Inside a robot's elbow, a small servo motor drives a toothed belt. This part carries the motor on a machined wall and sets the belt's tension.

Datum: the motor's mounting face on its shaft axis. u runs along the shaft toward the pulley, v along the wall away from the driven pulley.

- The wall lies parallel to the shaft, 48 mm from it. It is flat only from v = 12; nearer the driven pulley, stay 12 mm clear of it.
- Wall threads: two M6 at u = -25, v = 39.4 and 52.4. Dowels of 6 mm, 5 mm proud, at u = -25, v = 24.4 and 67.4.
- Motor: 60 mm square, lying at u < 0; pilot 50 mm, 3 mm high; four M5 screws on a 70 mm circle, entered from the motor's side.
- Adjustment ±2 mm along v, with the shaft kept parallel within 0.3°.
- Belt pull up to 200 N at u = 24.
- 600 a year, dry, inside a closed housing.

The motor's face stands square to the wall, so an angle is the direct shape: one strip of 5 mm S235, laser-cut, bent once and zinc plated. Its leg is 108 mm wide and 81 mm high and covers the whole motor face. The pilot hole is 50.3 mm, and the four M5 holes are tapped in the plate.

The foot reaches back under the motor. Both M6 screws share one slot with 17 mm between its end centres: their 13 mm spacing plus 4 mm of travel. Their heads lie beside the motor, where a key reaches them.

Screws alone would let the bracket turn as it slides. Two more slots, 6.15 mm wide, run on the dowels 43 mm apart, so it can tilt by 0.15 / 43, or 0.2°. The bend has to be as close: a press brake's usual ±0.5° would tilt the shaft toward or away from the wall by more than the 0.3° allowed. So before plating, each bend is checked on a square and corrected to 90 ± 0.2°, which is 0.2 mm over the motor's 60 mm; both tilts together then stay under 0.3°. At 13 N m the two screws hold about 3 kN by friction against 200 N of belt pull. For that, each head stands on a hardened M6 washer, 12 mm across and 1.6 mm thick: a bare 10 mm head would touch only 18 mm² beside the slot, and its 10.8 kN would press there at 600 MPa, where S235 bears about 490. The washer's 38 mm² bring this down to 280 MPa. Through washer and foot, M6 x 16 screws still reach 9.4 mm into the wall.

The foot is 60 mm long and stays on the flat wall at both ends of its travel. Beyond that, the leg is cut away to 14 mm above the wall.

The part in OpenSCAD (millimetres):

```openscad
// J4 motor bracket. Its foot slides on the elbow's wall to tension the belt.
//
// The origin lies on the wall at u = 0, v = 21.4; x runs along u, y along v, and z away from the wall, with the shaft at z = 48.

$fn = 96;
eps = 0.01;

j4_z = 165;
clearance_m6 = 6.6;
servo_pilot = 50;
servo_pcd = 70;
servo_m = 5;
j3_motor_y = -48;
belt_pitch = 3;
small_teeth = 30;
j4_teeth = 54;
j4_belt_teeth = 89;
j4_motor_x = 81;
motor_plate_t = 5;
slot_travel = 4;

bracket_foot = 34;
bracket_low = 20;
bracket_x = 56;
bracket_screws = [43, 56];
bracket_guides = [28, 71];  // two dowels keep it square as it slides
bracket_guide_d = 6;

function polar(radius, angle) = radius * [cos(angle), sin(angle)];

// Evenly spaced points that straddle the x axis.
function bolt_circle(pcd, count) =
    [for (k = [0 : count - 1]) polar(pcd / 2, (k + 0.5) * 360 / count)];

// Centre distance of two pulleys under a tight belt.
function belt_centres(belt_teeth, first, second) =
    let (
        r1 = first * belt_pitch / (2 * PI),
        r2 = second * belt_pitch / (2 * PI),
        straight = belt_teeth * belt_pitch - PI * (r1 + r2)
    )
    (straight + sqrt(pow(straight, 2) - 8 * pow(r1 - r2, 2))) / 4;

j4_motor_z = j4_z - belt_centres(j4_belt_teeth, small_teeth, j4_teeth);

function bend_radius(t) = t <= 5 ? t : 1.5 * t;

// A bent strip: its foot lies on z = 0 toward -x, its leg stands from x = 0 to t.
module angle_section(foot, leg, t, width) {
    r = bend_radius(t);
    centre = [-r, t + r];
    steps = $fn / 4;
    rotate([90, 0, 0])
        linear_extrude(height = width, center = true)
            polygon(concat(
                [[-foot, 0]],
                [for (i = [0 : steps]) centre + polar(r + t, -90 + 90 * i / steps)],
                [[t, leg], [0, leg]],
                [for (i = [0 : steps]) centre + polar(r, -90 * i / steps)],
                [[-foot, t]]
            ));
}

module motor_plate_holes() {
    translate([0, 0, -motor_plate_t - eps]) {
        cylinder(d = servo_pilot + 0.3, h = motor_plate_t + 2 * eps);
        for (p = bolt_circle(servo_pcd, 4))
            translate(p)
                cylinder(d = servo_m, h = motor_plate_t + 2 * eps);
    }
}

// A slot along y through the foot.
module slot(travel, d) {
    translate([0, 0, -eps])
        linear_extrude(height = motor_plate_t + 2 * eps)
            hull()
                for (y = [-travel / 2, travel / 2])
                    translate([0, y])
                        circle(d = d);
}

bracket_w = 108;
bracket_z = bracket_low + bracket_w / 2;
slot_x = bracket_x - j4_motor_x;
low = bracket_screws[0];
high = bracket_screws[1];

difference() {
    angle_section(bracket_foot, 33 - j3_motor_y, motor_plate_t, bracket_w);  // bend corrected to within 0.2 degrees of square before plating

    translate([motor_plate_t, bracket_z - j4_motor_z, -j3_motor_y])
        rotate([90, 0, 90])
            motor_plate_holes();

    translate([slot_x, bracket_z - (low + high) / 2, 0])
        slot(high - low + slot_travel, clearance_m6);  // the heads stand on hardened washers
    for (z = bracket_guides)
        translate([slot_x, bracket_z - z, 0])
            slot(slot_travel, bracket_guide_d + 0.15);

    // the foot ends with the machined wall
    translate([-40, -bracket_w / 2 - (bracket_w - 12) / 2, -eps])
        cube([60, bracket_w - 12, 14 + eps]);
}
```
